Wanted: the large gear of a small rotor drive, reduction six to one, 400,000 a year.

Datum: upper face of the retaining clip, on the rotor axis, z up. The clip is 2.2 mm across and carries the wheel. The steel shaft is 1.49 mm across, with a flat 0.45 mm from its axis up to z 6.2; its tip is only 1 mm across up to z 0.9, and widens to full size at z 1.5. The ball bearing above starts at z 7.2; only its inner ring, 2.3 mm across, may be touched, and the shaft needs 0.2 mm of end play.

The PA6 pinion has 10 teeth, module 0.3, 20°, profile shift +0.3. It stands 10.5 mm away and reaches from z -1.5 to 2.8. The motor's nose hangs over the mesh at z 3.0.

The wheel turns at up to 5,500 rpm with 7 mN m at most, and passes 0.53 N of lift from clip to bearing. It runs dry. Shops must be able to take it off without a press.

Six to one on a 10-tooth pinion makes 60 teeth. At 10.5 mm centres the pinion's shift of +0.3 asks for -0.3 here, so the wheel is 18.4 mm across. Acetal runs well dry against PA6, and moulding gives the teeth directly.

The peak tooth force is 7 / 9 = 0.8 N. On a face of 1.8 mm that is about 4 MPa at the root. The rim's top is at z 2.3, 0.7 mm under the motor's nose at rest and 0.5 mm when lift takes up the end play.

The hub is 7 mm long, from the clip to 0.2 mm below the bearing. It carries the lift, and its upper 5.5 mm steady the wheel on its thin shaft; below z 1.5 the shaft's tip is too thin to fill the bore. Its upper end narrows to 2.3 mm, so it touches only the inner ring. The bore has a flat and slides on with 0.03 mm of play.

The web is 0.8 mm thick with four 5 mm holes. Pin gates under the four spokes keep the rim round.

The part in FreeCAD (millimetres):

```python
"""Gear wheel. The clip's upper face, z 0 in the brief, lies at z 43.3 here."""

import math
import FreeCAD as App
import Part
from FreeCAD import Vector

TOWER_Z = (50.5, 64.3)
MODULE = 0.3
WHEEL_TEETH = 60
SHIFT = 0.3
BACKLASH = 0.1
DEDENDUM = 1.4
WHEEL_Z, WHEEL_WEB, WHEEL_HUB_D, WHEEL_HOLES = (43.8, 45.6), 0.8, 3.4, (4.75, 4, 5)  # the teeth run clear under the motor's nose; the holes: pitch radius, count, diameter
BEARING_BORE = 1.5
RACE_D = (2.3, 3.2)
SHAFT_D = BEARING_BORE - 0.01
SHAFT_FLAT, SHAFT_FLAT_Z, WHEEL_PLAY, END_PLAY = 0.45, 49.5, 0.03, 0.2
CLIP_T = 0.2
CLIP_Z = 43.1


def turned(profile, x=0, y=0):
    """A solid of revolution about an upright axis, from (r, z) corners."""
    points = [Vector(r, 0, z) for r, z in profile]
    face = Part.Face(Part.makePolygon(points + points[:1]))
    return face.revolve(Vector(0, 0, 0), Vector(0, 0, 1), 360).translated(Vector(x, y, 0))


def bore(d, mouth, end, x=0, y=0, lead=0.2):
    """A straight hole with a lead-in at its mouth."""
    way = math.copysign(1, end - mouth)
    return turned([(0, mouth), (d / 2 + lead, mouth), (d / 2, mouth + way * lead), (d / 2, end), (0, end)], x, y)


def across(points, y0, y1):
    """A prism along y, from (x, z) corners."""
    corners = [Vector(x, y0, z) for x, z in points]
    return Part.Face(Part.makePolygon(corners + corners[:1])).extrude(Vector(0, y1 - y0, 0))


def gear_face(teeth, shift):
    """Involute teeth of 20 degrees, one on +x."""
    pitch, pressure = MODULE * teeth / 2, math.radians(20)
    base, tip, root = pitch * math.cos(pressure), pitch + MODULE * (1 + shift), pitch - MODULE * (DEDENDUM - shift)
    involute = lambda a: math.tan(a) - a
    thick = MODULE * (math.pi / 2 + 2 * shift * math.tan(pressure)) - BACKLASH / 2
    half = lambda r: thick / (2 * pitch) + involute(pressure) - involute(math.acos(min(base / r, 1)))
    at = lambda r, a: Vector(r * math.cos(a), r * math.sin(a), 0)
    radii = (root, (root + tip) / 2, tip)
    edges = []
    for k in range(teeth):
        a, b = 2 * math.pi * k / teeth, 2 * math.pi * (k + 1) / teeth
        rise, fall = [at(r, a - half(r)) for r in radii], [at(r, a + half(r)) for r in radii[::-1]]
        edges += [
            Part.Arc(*rise).toShape(),
            Part.LineSegment(rise[-1], fall[0]).toShape(),
            Part.Arc(*fall).toShape(),
            Part.LineSegment(fall[-1], at(root, b - half(root))).toShape(),
        ]
    return Part.Face(Part.Wire(edges))


def make_gear_wheel():
    (low, high), foot, top = WHEEL_Z, CLIP_Z + CLIP_T, TOWER_Z[0] - END_PLAY
    wheel = gear_face(WHEEL_TEETH, -SHIFT).translated(Vector(0, 0, low)).extrude(Vector(0, 0, high - low))
    wheel = wheel.cut(turned([(0, low + WHEEL_WEB), (7.55, low + WHEEL_WEB), (7.6, high), (0, high)]))
    radius, count, diameter = WHEEL_HOLES
    for k in range(count):
        a = 2 * math.pi * k / count
        wheel = wheel.cut(bore(diameter, low + WHEEL_WEB, low, radius * math.cos(a), radius * math.sin(a), 0.05))
    hub = turned([(0, foot), (WHEEL_HUB_D / 2 - 0.05, foot), (WHEEL_HUB_D / 2, low + 0.4), (WHEEL_HUB_D / 2 - 0.1, top - 0.8), (RACE_D[0] / 2, top - 0.2), (RACE_D[0] / 2, top), (0, top)])
    wheel = wheel.fuse(hub).removeSplitter()
    # it slides on the shaft's flat
    flat, end = SHAFT_FLAT + WHEEL_PLAY / 2, SHAFT_FLAT_Z - 0.4
    shaft = bore(SHAFT_D + WHEEL_PLAY, top, foot, lead=0.1)
    shaft = shaft.cut(across([(flat, foot), (SHAFT_D, foot), (SHAFT_D, end + 0.6), (flat, end - 0.4)], -1, 1))
    return wheel.cut(shaft)


result = make_gear_wheel()
Part.show(result)
```
